This shaft drives the toothed belt that slides a C-arm through its holder. Measure along it from the middle of the holder.

Two ball bearings 20 × 47 × 14 carry it, one in each side plate, between 98 and 112 mm on either side. The belt pulley sits in the middle, bore 25 mm, with a key 8 × 7 × 40. An M8 set screw in its hub bears on the shaft and holds it endwise. On one side a spur gear, bore 18 mm and 18 mm wide, stands from 120 to 138 mm with a 6 × 6 key. A washer and an M6 screw must hold the gear endwise.

Torque is 65 N m rated and 131 N m at peak, in both directions. The belt pulls sideways with about 3.3 kN at peak, and its pretension adds to that. The gear's teeth, on a 200 mm pitch circle, push with 1.4 kN at peak. Speed stays near 40 rpm. There are two in each machine, so 60 a year.

Steps in diameter do the locating here: 25 mm between the bearings, 20 mm in them, 18 mm under the gear. The shoulders at ±98 mm rest against both inner rings, and the pulley has its set screw, so the shaft needs no circlips. Everything goes on from the ends.

Quenched and tempered C45 bar is turned between chuck and centre, the keyways are milled and the seats ground. With the belt's pull taken at mid-span, bending is 3.3 kN × 210 mm / 4 = 173 N m, or 113 MPa in the 25 mm body before pretension and the keyway's notch effect. The gear's push acts 24 mm outside the middle of its bearing: 34 N m, or 43 MPa in the 20 mm journal, and up to 17 N m more at mid-span.

The gear's short key is the harder case. At peak, 131 N m on a 9 mm radius is 14.6 kN, and on 3 × 17.5 mm of keyway wall that makes 278 MPa. Normalised C45 yields at about 305 MPa, which leaves too little in hand for a torque that reverses. The shaft's bar is therefore bought quenched and tempered: up to 40 mm thick it yields at about 430 MPa, 1.5 times the peak pressure. The key presses just as hard on the gear, so the gear's designer is asked for the same steel, quenched and tempered as a disc no more than 20 mm thick; a slice of thick bar would be softer. The keyway runs out at the end, so the cutter leaves it full width.

The shaft stops at 137.5 mm, half a millimetre inside the gear, so the washer clamps the gear and not the shaft.

The part in CadQuery (millimetres):

```python
"""Pulley shaft, of quenched and tempered C45: the gear's key presses its keyway with 278 MPa."""

import cadquery as cq

PLATE = 20  # thickness of each side plate
PITCH = {3: 0.5, 4: 0.7, 5: 0.8, 6: 1, 8: 1.25, 10: 1.5, 12: 1.75, 16: 1.5, 22: 1.5}  # pitch of each tapped size; M16 and M22 are fine threads
SMALL_SHAFT, SMALL_KEY = 18, (6, 2.8)
CHEEK_IN = 98
PULLEY_BORE = 25
PULLEY_KEY = (8, 3.3)
PULLEY_JOURNAL, PULLEY_BEARING = 20, (20, 47, 14)  # 6204
SPUR_FACE = 18
SPUR_GAP = 2


def tap(z, size, deep):
    """A thread, drawn at its major diameter; a blind one has the tap drill's hole and point under it."""
    pitch = PITCH[size]
    d = round(size - pitch, 1)
    bottom = z - deep - 3 * pitch
    return turned([(0, z), (size / 2, z), (size / 2, z - deep), (d / 2, z - deep), (d / 2, bottom), (0, bottom - 0.3 * d)])


def turned(points):
    """Revolves an outline (radius, z) about z."""
    return cq.Workplane("XZ").polyline(points).close().revolve(360, (0, 0, 0), (0, 1, 0))


KEY_SUNK = {6: 3.5, 8: 4}
PULLEY_KEY_LENGTH = 40
SPUR_Z = CHEEK_IN + PLATE + SPUR_GAP
SHAFT_KEYWAYS = ((PULLEY_BORE, PULLEY_KEY, 0, PULLEY_KEY_LENGTH), (SMALL_SHAFT, SMALL_KEY, SPUR_Z + SPUR_FACE / 2, SPUR_FACE + SMALL_KEY[0]))  # the second runs out at the end

body, journal, seat, end = PULLEY_BORE / 2 - 0.01, PULLEY_JOURNAL / 2, SMALL_SHAFT / 2 - 0.01, SPUR_Z + SPUR_FACE - 0.5
tail = -CHEEK_IN - PULLEY_BEARING[2]
shaft = turned([(0, tail), (journal - 0.6, tail), (journal, tail + 0.6), (journal, -CHEEK_IN), (body, -CHEEK_IN), (body, CHEEK_IN), (journal, CHEEK_IN), (journal, SPUR_Z),
                (seat, SPUR_Z), (seat, end - 0.5), (seat - 0.5, end), (0, end)])
for d, key, z, length in SHAFT_KEYWAYS:
    keyway = cq.Workplane("YZ").workplane(offset=d / 2 - KEY_SUNK[key[0]]).center(0, z).slot2D(length, key[0], 90).extrude(10)
    shaft = shaft.cut(keyway)
shaft = shaft.cut(tap(end, 6, 15))

result = shaft
```
